A welding torch's steel hub must be fixed to a robot's tool face without any metal path between them.

- Arm side: ISO 9409-1-50-4-M6, with four M6 on a 50 mm circle, a centring recess 31.5 mm across and 6.2 mm deep, and a 6 mm dowel at 270° that stands out 3.5 mm. The face is 63 mm across.
- Torch side: the hub is 36 mm across with a 10 mm bore. Three M4 screws at 11 mm radius (30°, 150°, 270°) reach 8 mm past its back. A metal ring, 60 mm outside, lies on the same face round the hub.
- At 90° a plug's nut, 7 mm across flats, sits outside the ring with its axis 3.25 mm above that face.
- Load: 16 Nm of tilt at the disc, when a knock of 68 N at the torch's tip, 236 mm away, tips the torch by the full 10° that its spring mount gives.
- The torch's outer metal isn't live in normal use; this is the second barrier.
- 3,000 a year.

The disc must insulate and also hold threads, near a warm torch. Phenolic laminate does both and turns from rod like metal, with no tool to pay for.

It is 66 mm across and 7.5 mm thick, so away from the plug the way round its rim from ring to tool face is about 3 + 7.5 + 1.5 = 12 mm. A boss of 31.4 mm centres it on the arm, and a stub of 9.9 mm centres the hub.

The M6 heads are at the arm's potential and lie under the torch's ring, so they sink in wells 4.5 mm deep with room for a 1.2 mm plastic cap. That cap is the thinnest place in this barrier. Three millimetres of laminate stay under each head, so the screws are drawn to only 3 Nm.

The M4 threads are blind and leave 3 mm behind them. If one screw took all the tilt it would pull about 16 Nm / 29 mm = 550 N. A 2 mm deep relief in the rim clears the plug's nut.

The model, in FreeCAD:

```python
"""Insulator."""

import FreeCAD as App
import Part
from FreeCAD import Vector
from math import cos, radians, sin

SLIP = 0.05
LEAD_IN = 0.5
CLEAR = {2: 2.4, 3: 3.4, 4: 4.5, 5: 5.5, 6: 6.6}
CORNERS = (45, 135, 225, 315)


class ISO_9409:  # ISO 9409-1-50-4-M6
    recess_r = 15.75
    circle_r = 25
    dowel = 6


class MOUNT:
    disc_r = 33
    disc = 7.5
    floor = 3
    well = 11
    room_r = 5
    socket = 90


class RELIEF:  # in the insulator's rim, for the 7 nut of an M5 plug
    width = 12
    start = 27
    depth = 2


class HUB:
    screw_r = 11
    screws = (30, 150, 270)


def section(points):
    """Half the section of a round piece, from (radius, z) points."""
    corners = [Vector(r, 0, z) for r, z in points]
    return Part.Face(Part.makePolygon(corners + corners[:1]))


def polar(radius, angle, z=0):
    return Vector(radius * cos(radians(angle)), radius * sin(radians(angle)), z)


def insulator_profile():
    m, boss = MOUNT, ISO_9409.recess_r - SLIP
    room, top = m.room_r - SLIP, m.disc + 3
    return [(0, -5.8), (boss - LEAD_IN, -5.8), (boss, -5.8 + LEAD_IN), (boss, 0),
            (m.disc_r - 0.3, 0), (m.disc_r, 0.3), (m.disc_r, m.disc - 0.3), (m.disc_r - 0.3, m.disc),
            (room, m.disc), (room, top - 0.3), (room - 0.3, top), (0, top)]


m, iso = MOUNT, ISO_9409
disc = section(insulator_profile()).revolve(Vector(0, 0, 0), Vector(0, 0, 1), 360)

cuts = []
for a in CORNERS:  # the screws are locked and drawn to 3 Nm only, and their heads lie under plastic caps
    cuts.append(Part.makeCylinder(CLEAR[6] / 2, m.disc, polar(iso.circle_r, a)))
    cuts.append(Part.makeCylinder(m.well / 2, m.disc - m.floor, polar(iso.circle_r, a, m.floor)))
cuts.append(Part.makeCylinder(iso.dowel / 2, 4, polar(iso.circle_r, 270)))
for a in HUB.screws:
    cuts.append(Part.makeCylinder(2, 10.3, polar(HUB.screw_r, a, m.disc - 10.3)))
cuts.append(Part.makeCylinder(RELIEF.width / 2, RELIEF.depth,
                              polar(RELIEF.start + RELIEF.width / 2, m.socket, m.disc - RELIEF.depth)))

for cut in cuts:
    disc = disc.cut(cut)

result = disc.removeSplitter()
Part.show(result)
```
